- Covers the vacuum channels of a carton gripper's suction plate and carries the ejector and vacuum switch.
- Datum: the plate's middle. The plate is 410 x 250 mm with 10 mm corners; a foam gasket lies between.
- Channels, all 14 mm wide: four along x at y ±29 and ±87, ending at x ±175; one across them at x 0.
- Four M8 screws at x ±132, y ±52 pass through from the frame into the plate.
- Ejector: 14 mm port, two M5 x 16 screws through its 8 mm foot, 24 mm either side of the port and 26 mm towards +y.
- Switch: M10 x 1, 8 mm long.
- Vacuum down to -75 kPa; air must not leak in.
- Rides on an arm's tip. 60 a year.

The vacuum hardly loads this lid, because it only spans 14 mm channels. Its threads set the thickness. The ejector's screws and the switch both enter by 8 mm, so 10 mm of aluminium 6061 holds them without anything reaching the gasket. It is laser-cut, then countersunk and tapped.

The port lies at x 0, y -29, where two channels cross, so air comes in from four sides. The switch sits at x 168, y -87, near a channel's end, and reads the vacuum away from the port.

Ten M5 countersunk screws run round the edge, at y ±110 and x ±190, outside all the channels. They are at most 128 mm apart, to press the gasket evenly, and their heads lie flush. The four M8 screws pass through 9 mm holes, so the carton's weight goes from plate to frame and the lid is only clamped between them.

The model, in FreeCAD:

```python
"""Suction lid."""

import FreeCAD as App
import Part
from FreeCAD import Vector


def row_of(pitch, count):
    return [pitch * (k - (count - 1) / 2) for k in range(count)]


def corners(a, b, about=(0, 0)):
    return [(about[0] + i * a, about[1] + j * b) for i in (-1, 1) for j in (-1, 1)]


CLEAR = {3: 3.4, 4: 4.5, 5: 5.5, 6: 6.6, 8: 9, 10: 11, 12: 13.5, 16: 17.5, 20: 22}
RED_SCREW_X = 132
RED_SCREW_Y = 52
RED_SCREWS = corners(RED_SCREW_X, RED_SCREW_Y)
PAD_X = 410
PAD_Y = 250
PAD_R = 10
LID_T = 10
CHANNELS = row_of(58, 4)
CELLS = [(x, y) for x in row_of(48, 8) for y in CHANNELS]
LID_SCREWS = [(x, y) for x in (-190, -64, 64, 190) for y in (-110, 110)] + [(-190, 0), (190, 0)]
EJECTOR_Y = CHANNELS[1]
EJECTOR_PORT = 14
EJECTOR_SCREWS = [(-24, 26), (24, 26)]
SWITCH_AT = CELLS[-4]


def drilled(shape, places, d, depth):
    return shape.cut([Part.makeCylinder(d / 2, depth, Vector(x, y, -depth)) for x, y in places])


def countersunk(shape, places, m, depth):
    shape = drilled(shape, places, CLEAR[m], depth)
    h = 0.62 * m
    return shape.cut([Part.makeCone(m / 2, 1.12 * m, h, Vector(x, y, -h)) for x, y in places])


lid = Part.makeBox(PAD_X, PAD_Y, LID_T, Vector(-PAD_X / 2, -PAD_Y / 2, -LID_T))
uprights = [e for e in lid.Edges if e.BoundBox.ZLength > LID_T / 2]
lid = lid.makeFillet(PAD_R, uprights)
lid = countersunk(lid, LID_SCREWS, 5, LID_T)
lid = drilled(lid, RED_SCREWS, CLEAR[8], LID_T)
lid = drilled(lid, [(0, EJECTOR_Y)], EJECTOR_PORT, LID_T)
lid = drilled(lid, [(x, EJECTOR_Y + y) for x, y in EJECTOR_SCREWS], 5, LID_T)
lid = drilled(lid, [SWITCH_AT], 10, LID_T)

result = lid.removeSplitter()
Part.show(result)
```
